- Closes the belt drive on the right side of a welding robot's forearm, to IP65.
- Datum: the wrist axis, on the forearm's flat face; x toward the hand, z up.
- Pulleys: on the axis, 39 mm across, ending 16 mm above the face; at (−255, 54), 33 mm across, ending 14.5 mm above it.
- M3 threads in the face at (−333, 30), (−319, 80), (−221, 92.5), (−127, 81.5), (−317, 8), (−227, 13.5), (−127, 1.5), (−57, 64.5), and on a radius of 61.5 at 50°, −30° and −110°.
- The forearm ends in a round hub, 134 mm across, about the axis. In it sits a gear whose flange, 108 mm across, stands 2 mm above the face.
- A gasket, 0.8 mm when squeezed, lies on the face. A turned cap with a 100.08 mm spigot, 3.5 mm deep, is pressed into a 100 mm seat on the axis.
- Room: 25 mm above the face. Spatter outside.
- 200 a year.

The cover needs a deep hollow and a broad, flat rim on a curved outline, which bent sheet doesn't give. At 200 a year I sand-cast it in A356. The metal is poured through the disc on the wrist axis that the 100 mm cap seat later takes away, so the gate leaves no mark.

The roof is 4 mm thick and its raw inside lies 17 mm above the forearm's face. That clears the motor's pulley by 2.5 mm, enough for a rough casting. The pulley on the wrist axis stands higher, but lies under the turned cap and clears it by 1.5 mm. The top is 21 mm above the face.

The rim is milled flat and is about 10 mm wide, for the gasket and the screws. Eleven M3 screws spread the pressure; their heads sit in counterbores 3.5 mm deep, so they don't stand proud. Drafted walls let the pattern leave the sand.

The part in FreeCAD (millimetres):

```python
"""Right cover. The wrist axis is at x = 1007, y = 0, and the forearm's face at z = 68; x points toward the hand, y up, and z out of the face."""

import FreeCAD as App
import Part
from FreeCAD import Vector
import math

LEAD = 0.5
CLEAR = {3: 3.4, 4: 4.5, 5: 5.5, 6: 6.6, 8: 9, 10: 11, 12: 13.5, 16: 17.5}
SPOT = {3: 6.5, 4: 8, 5: 9.5, 6: 11, 8: 15, 10: 18, 12: 20, 16: 30}
SQUEEZED = 0.8


def polar(r, angle, centre=(0, 0)):
    return centre[0] + r * math.cos(math.radians(angle)), centre[1] + r * math.sin(math.radians(angle))


FOREARM = 1007
FORK_SIDE = 68
WRIST_HUB_D = 134
WRIST_AXIS = (FOREARM, 0)
COVER_OUTLINE = ((668, 0, 16), (666, 34, 40), (686, 100, 26), (850, 96.5, 450), (1000, 57), (1000, -50), (975, -47), (875, 2, 260), (768, 9, 300))
COVER_TOP, COVER_ROOF, COVER_WALL, COVER_EDGE = 89, 4, 11, 3
COVER_SCREW_SEAT = COVER_TOP - 3.5
COVER_SCREWS = ((674, 30), (688, 80), (786, 92.5), (880, 81.5), (690, 8), (780, 13.5), (880, 1.5), (950, 64.5), *(polar(61.5, a, WRIST_AXIS) for a in (50, -30, -110)))
CAP = (112, 2, 100, 3.5)


def rounded_path(points, z):
    """Lines through (u, v) or (u, v, radius), with an arc at each corner that has a radius."""
    spots, edges, turns = [Vector(p[0], p[1], z) for p in points], [], []
    for k, (p, b) in enumerate(zip(points, spots)):
        if len(p) < 3:
            turns.append((b, None, b))
            continue
        back, ahead = (spots[k - 1] - b).normalize(), (spots[(k + 1) % len(spots)] - b).normalize()
        half = back.getAngle(ahead) / 2
        turns.append((b + back * (p[2] / math.tan(half)), b + (back + ahead).normalize() * (p[2] / math.sin(half) - p[2]), b + ahead * (p[2] / math.tan(half))))
    for k, (start, middle, end) in enumerate(turns):
        if middle is not None:
            edges.append(Part.Arc(start, middle, end).toShape())
        edges.append(Part.LineSegment(end, turns[(k + 1) % len(turns)][0]).toShape())
    return Part.Wire(edges)


def drafted(rim, height, draft):
    """A solid from a wire to a smaller one at a height over it, or under it if the height is negative."""
    inset = abs(height) * math.tan(math.radians(draft))
    end = rim.makeOffset2D(-inset).translated(Vector(0, 0, height))
    return Part.makeLoft([rim, end], True, True)


COVER_RIM = FORK_SIDE + SQUEEZED
edge_level = COVER_TOP - COVER_EDGE

# The top of the cover, with the wrist hub blended into its outline
top = Part.Face(rounded_path(COVER_OUTLINE, edge_level)).extrude(Vector(0, 0, COVER_EDGE))
hub_centre = Vector(*WRIST_AXIS, edge_level)
hub = Part.makeCylinder(WRIST_HUB_D / 2, COVER_EDGE, hub_centre).rotated(hub_centre, Vector(0, 0, 1), 180)
top = top.fuse(hub).removeSplitter()
corners = [e for e in top.Edges
           if e.BoundBox.ZLength > COVER_EDGE / 2
           and abs(math.dist((e.CenterOfMass.x, e.CenterOfMass.y), WRIST_AXIS) - WRIST_HUB_D / 2) < 0.01
           and e.CenterOfMass.x < FOREARM]
top = top.makeFillet(20, corners)
top = top.makeFillet(COVER_EDGE - 0.2, [e for e in top.Edges if e.CenterOfMass.z > COVER_TOP - 0.01])

# The outside of a cast cover: widest where its rounded edge begins
outline = [f for f in top.Faces if f.CenterOfMass.z < edge_level + 0.01][0].OuterWire
cover = top.fuse(drafted(outline, COVER_RIM - edge_level, 1.5)).removeSplitter()

# The hollow
hollow_start = COVER_RIM - 3
wall = outline.makeOffset2D(-(COVER_WALL - 0.5)).translated(Vector(0, 0, hollow_start - edge_level))
cover = cover.cut(drafted(wall, COVER_TOP - COVER_ROOF - hollow_start, 2))

# cap seat
r = CAP[2] / 2
cuts = [Part.makeCylinder(r, COVER_ROOF + 1, Vector(*WRIST_AXIS, COVER_TOP - COVER_ROOF - 1)),
        Part.makeCone(r, r + LEAD, LEAD, Vector(*WRIST_AXIS, COVER_TOP - LEAD))]

# screw seats and screws
for x, y in COVER_SCREWS:
    cuts.append(Part.makeCylinder(SPOT[3] / 2, COVER_TOP - COVER_SCREW_SEAT + 1, Vector(x, y, COVER_SCREW_SEAT)))
    cuts.append(Part.makeCylinder(CLEAR[3] / 2, COVER_TOP - COVER_RIM + 1, Vector(x, y, COVER_RIM - 0.5)))

result = cover.cut(cuts[0].multiFuse(cuts[1:])).removeSplitter()
Part.show(result)
```
